One bracket is to hold a steering mirror and a camera under an eye scanner's head. Five a year, indoors, about 0.35 kg carried.

Datum: the mirror's centre, y up, z toward the patient. The mirror's axis points down and back at 45°.

Along that axis, the head's flat slanted back lies 12 mm behind the mirror's face. It has M3 inserts on a 58 x 52 mm pattern and is open in the middle; the bracket must close it. The mirror unit has a round nose, 43 mm across, to 19 mm behind its face, then a case 44 x 50 mm to 60 mm. Four M3 threads, 35 x 41 mm, open toward the mirror side of the case. Its rear must stay free for a plug.

The camera is 29 mm square, 30 long. Its lens flange is centred at y -93.4, z 59.6, and it looks up 34° at an eye at z 198. Its upper face has two M3 threads, 20 mm apart, 22 mm behind the flange.

The two devices sit at odd angles to each other, and holding both in one piece avoids a joint between them. Printing from PA12 powder makes such a shape without supports or tooling.

A 70 x 68 x 7 mm plate closes the slanted back. Its 43.5 mm hole passes the mirror's nose, and the case rests on its rear face. The mirror's screws come from the inside and are countersunk, with their heads 0.5 mm below the face, so the plate still lies flat on the head.

The camera has to hang beyond the mirror's case. A yoke with 3 mm side walls and a 4 mm lower wall therefore runs round three sides of the case at 0.5 mm clearance, leaving the plug side open. From it a 12 mm web reaches an 8 mm thick pad on the camera's upper face. The two camera screws stand on the open pad, one on each side of the web, with 1.25 mm between it and their heads. The 53 mm from there up to the yoke let in the screws and an angled key.

The model, in CadQuery:

```python
"""Lower camera bracket. Closes the head's slanted back. It carries the steering mirror, and the lower pupil camera on a yoke round the mirror's case.

The origin is the middle of the face by which the head is mounted, so the mirror's centre lies at y -62, z 80."""

import cadquery as cq

CLEAR = {2: 2.4, 3: 3.4, 4: 4.5, 5: 5.5, 6: 6.6, 8: 9, 10: 11}
SUNK_HEAD = {3: (6.72, 2), 5: (11.2, 3)}  # across, key
HEAD_HALF = 35
OPTIC_Y, OBJECTIVE_Z, WORKING_DISTANCE = -62, 188, 90
EYE = (0, OPTIC_Y, OBJECTIVE_Z + WORKING_DISTANCE)
RELAY_Z = 80
MIRROR_BACK = 12  # from the steering mirror's face to the body's slanted back
MIRROR_CASE, MIRROR_DEPTH = (44, 50), 60  # of the steering mirror
MIRROR_FIXING = (35, 41)
PUPIL_CAMERA, PUPIL_LENS = (29, 30), (30, 36)  # across, long
PUPIL_VIEWS = ((31, 33), (149, 33), (270, 34))  # round the optical axis, and off it
PUPIL_RANGE = 131
PUPIL_PAD = PUPIL_CAMERA[0] / 2 + 8  # from a camera's axis to its screws' heads

MIRROR = cq.Plane((0, OPTIC_Y, RELAY_Z), (1, 0, 0), (0, -1, -1))  # z points out through the slanted back
MIRROR_SCREWS = (58, 52)
MIRROR_PLATE = 7

round_axis, off_axis = PUPIL_VIEWS[2]
pupil = cq.Plane(
    cq.Location(EYE)
    * cq.Location((0, 0, 0), (0, 0, 1), round_axis + 90)
    * cq.Location((0, 0, 0), (1, 0, 0), -off_axis)
    * cq.Location((0, 0, -PUPIL_RANGE - PUPIL_LENS[1]))
)
outside, end = MIRROR_BACK + MIRROR_PLATE, MIRROR_DEPTH - 2
side, under = (size / 2 + 0.5 for size in MIRROR_CASE)

back = cq.Workplane(MIRROR).workplane(offset=MIRROR_BACK)
front = cq.Workplane(MIRROR).workplane(offset=outside)

plate = back.placeSketch(
    cq.Sketch().rect(2 * HEAD_HALF, 68).vertices().fillet(4)
).extrude(MIRROR_PLATE)

# the yoke round the mirror's case
yoke = (
    cq.Workplane(cq.Plane(MIRROR.origin, MIRROR.yDir, MIRROR.xDir))
    .polyline([(-8, outside), (16, end), (under + 4, end), (under + 4, outside)])
    .close()
    .extrude(side + 3, both=True)
)
case = front.rect(2 * side, 2 * under).extrude(MIRROR_DEPTH - outside)

# the rib from the yoke to the camera's pad
corners = [
    MIRROR.toWorldCoords((0, 33, outside - 1)),
    pupil.toWorldCoords((0, 21, -4)),
    pupil.toWorldCoords((0, 21, -29)),
    MIRROR.toWorldCoords((0, under + 1, end)),
    MIRROR.toWorldCoords((0, under + 1, outside - 1)),
]
rib = (
    cq.Workplane("YZ")
    .polyline([(c.y, c.z) for c in corners])
    .close()
    .extrude(6, both=True)
)

# the pupil camera's pad
half, length = PUPIL_CAMERA[0] / 2, PUPIL_CAMERA[1]
pad = (
    cq.Workplane(pupil)
    .workplane(offset=-length)
    .center(0, (half + PUPIL_PAD) / 2)
    .rect(2 * half, PUPIL_PAD - half)
    .extrude(length - 1)
)
pupil_screws = cq.Workplane(
    cq.Plane(pupil.toWorldCoords((0, PUPIL_PAD, -22)), (1, 0, 0), pupil.yDir)
)
screw_heads = pupil_screws.pushPoints([(-10, 0), (10, 0)]).circle(6.5 / 2).extrude(16)

# the mirror is fixed from the plate's inner face
mirror_fixing = cq.Workplane(
    cq.Plane(MIRROR.toWorldCoords((0, 0, MIRROR_BACK)), (1, 0, 0), -MIRROR.zDir)
)
opening = back.circle((MIRROR_CASE[0] - 0.5) / 2).extrude(MIRROR_PLATE)

bracket = (
    plate.union(yoke)
    .cut(case)
    .union(rib)
    .union(pad)
    .copyWorkplane(pupil_screws)
    .pushPoints([(-10, 0), (10, 0)])
    .hole(CLEAR[3], PUPIL_PAD - half)
    .cut(screw_heads)
    .cut(opening)
    .copyWorkplane(mirror_fixing)
    .rarray(*MIRROR_FIXING, 2, 2)
    .cskHole(CLEAR[3], SUNK_HEAD[3][0] + 2 * 0.5, 90, depth=MIRROR_PLATE)
    .copyWorkplane(front)
    .rarray(*MIRROR_SCREWS, 2, 2)
    .hole(CLEAR[3], MIRROR_PLATE)
)

result = bracket
```
